Three idle cranks keep a shaker's deck square while it orbits at 3,000 rpm with a 1 mm throw. Each turns in two stacked 8 x 16 x 5 mm ball bearings, whose top is flush with the fixed housing; take that level as datum. The deck's underside is 2 mm higher, with a 16 mm opening over each crank. In the deck, in a rubber sleeve that takes up small errors of throw, sits a bearing of 4 mm bore, starting 4 mm above the datum, held by a shoulder screw with an M3 thread 6 mm long and a 1 mm washer beneath. At worst one crank takes 70 N sideways. The screw is tightened from above with the deck in place, so the crank must be kept from spinning through the 2 mm gap. That makes 450 cranks a year.

A crank with a solid pin would be awkward to grind at a 1 mm offset. Here the shoulder screw is the pin, so the part is a plain shaft with an offset thread. It is turned from 303 stainless, which cuts cleanly and resists rust, and the bearing seat is ground.

The seat is 8.006 mm in diameter and 10 mm long, a light press in both bearings; the pair resists tilting from the 70 N. A shoulder of 10 mm diameter rests on the upper inner ring and rises 3 mm, to where the washer lies.

The M3 thread is 1 mm off centre and 7 mm deep, made in a jig, because the throw depends on it. It leaves 1.5 mm of wall at the thinnest side. A 1.5 mm cross hole in the shoulder lies 1 mm above the housing, in the middle of the gap, so a pin can hold the crank while the screw is tightened. The pin must be hardened, and the torque kept to 0.5 N m, which bends it at about 1,500 MPa; the usual 1 N m for M3 would double that and spoil it. At 0.5 N m the screw clamps with about 830 N, whose friction of some 125 N still holds against the 70 N.

CAD program (CadQuery, mm):

```python
"""Idler eccentric. It turns in two ball bearings in the housing; a shoulder screw is its crank pin.

The housing's top, the brief's datum, lies at z = 41.
"""

import cadquery as cq

PITCH = {1.6: 0.35, 2: 0.4, 2.5: 0.45, 3: 0.5, 4: 0.7, 5: 0.8, 6: 1, 8: 1.25, 10: 1.5}
SHAKER_TOP = 41
THROW = 1
TABLE_LOW = 43
CRANK_LOW = SHAKER_TOP - 10
CRANK_TOP = 44


def tap(size, point, depth):
    """A blind thread, with the core hole that runs on under it."""
    top = cq.Workplane("XY", origin=point)
    thread = top.circle(size / 2).extrude(-depth)
    core = top.circle((size - PITCH[size]) / 2).extrude(-(depth + 3 * PITCH[size]))
    return thread.union(core)


SEAT_8 = 8.006

eccentric = (
    cq.Workplane("XZ")
    .polyline([
        (0, CRANK_LOW),
        (3.6, CRANK_LOW),
        (SEAT_8 / 2, CRANK_LOW + 0.4),
        (SEAT_8 / 2, SHAKER_TOP),
        (5, SHAKER_TOP),
        (5, CRANK_TOP),
        (0, CRANK_TOP),
    ])
    .close()
    .revolve(360, (0, 0, 0), (0, 1, 0))
)
eccentric = eccentric.cut(tap(3, (THROW, 0, CRANK_TOP), 7))

# a pin holds it here while the screw is tightened
pin_hole = cq.Workplane("YZ", origin=(-5, 0, (SHAKER_TOP + TABLE_LOW) / 2)).circle(1.5 / 2).extrude(3)

result = eccentric.cut(pin_hole)
```
